Pupils choose programs on the robot with a tiny five-way switch, and its bare stem is too thin for a thumb. Design the cap.

All heights are from the stem's shoulder. Above it the stem is a 2.4 mm square, 2.5 mm tall. It tilts 5° every way about a point 3.7 mm below the shoulder, and also presses down by 0.15 mm. The case's lid has its top 1.7 mm below the shoulder, with a square window of 11.2 mm round the stem. The lid is fitted after the cap, and must pass over it.

A thumb pushes with about 2 N, thousands of times. The cap mustn't work loose or touch the lid. It is pressed on by hand without glue. One per robot, 5,000 robots a year.

The head is 8.5 mm across: wide enough for a thumb, and small enough for the lid's window to pass over it. It starts 0.9 mm above the shoulder, on a 5.4 mm neck, so its underside is 2.6 mm over the lid. At full tilt the edge drops 4.25 × sin 5° = 0.4 mm, which still leaves about 2 mm when pressed.

The square seat is 2.46 mm wide, so that it always goes on. Four small ribs inside leave 2.2 mm across and are crushed by the stem; they take up the moulding's scatter and hold without glue. A chamfer and the ribs' tapered ends lead the stem in.

Moulded ABS is tough enough for this light press. The seat leaves 1.2 mm of plastic under the thumb. The top edge is rounded by 0.6 mm. Head and neck taper away from the mould's parting under the rim, so both halves release.

The model, in build123d:

```python
"""Joystick cap."""

from build123d import *

UP = (Align.CENTER, Align.CENTER, Align.MIN)
DOWN = (Align.CENTER, Align.CENTER, Align.MAX)
DRAFT = 1  # degrees, on moulded walls
SEAT_PLAY, CRUSH, CRUSH_R = 0.06, 0.2, 0.3  # a moulded seat is over its shaft, and its crush ribs are under it
CORNER_R = 0.5  # inside corners of mouldings
STEM_SQUARE = 2.4
STEM_SHOULDER = 5.7
STEM_TOP = 8.2
STICK_CAP_D, STICK_CAP_H, STICK_NECK_D, STICK_NECK_H = 8.5, 2.8, 5.4, 0.9


def crush_rib(long):
    """Hangs from a seat's floor; its cone leads the shaft on."""
    with BuildPart() as rib:
        Cylinder(CRUSH_R, long - 0.8, align=DOWN)
        with Locations((0, 0, -long)):
            Cone(CRUSH_R / 2, CRUSH_R, 0.8, align=UP)
    return rib.part


with BuildPart() as cap:
    with BuildSketch(Plane.XY.offset(STICK_NECK_H)):
        Circle(STICK_CAP_D / 2)
    extrude(amount=STICK_CAP_H, taper=2 * DRAFT)
    fillet(cap.edges().group_by(Axis.Z)[-1], 0.6)
    with BuildSketch(Plane.XY.offset(STICK_NECK_H)):
        Circle(STICK_NECK_D / 2)
    extrude(amount=-STICK_NECK_H, taper=2 * DRAFT)
    fillet(cap.faces().filter_by(Plane.XY).sort_by(Axis.Z)[1].inner_wires()[0].edges(), CORNER_R)
    with BuildSketch():
        Rectangle(STEM_SQUARE + SEAT_PLAY, STEM_SQUARE + SEAT_PLAY)
    extrude(amount=STEM_TOP - STEM_SHOULDER, mode=Mode.SUBTRACT)
    chamfer(cap.faces().sort_by(Axis.Z)[0].inner_wires()[0].edges(), 0.3)
    with Locations((0, 0, STEM_TOP - STEM_SHOULDER)):
        with PolarLocations((STEM_SQUARE - CRUSH) / 2 + CRUSH_R, 4):
            add(crush_rib(STEM_TOP - STEM_SHOULDER - 0.5))

result = cap.part
```
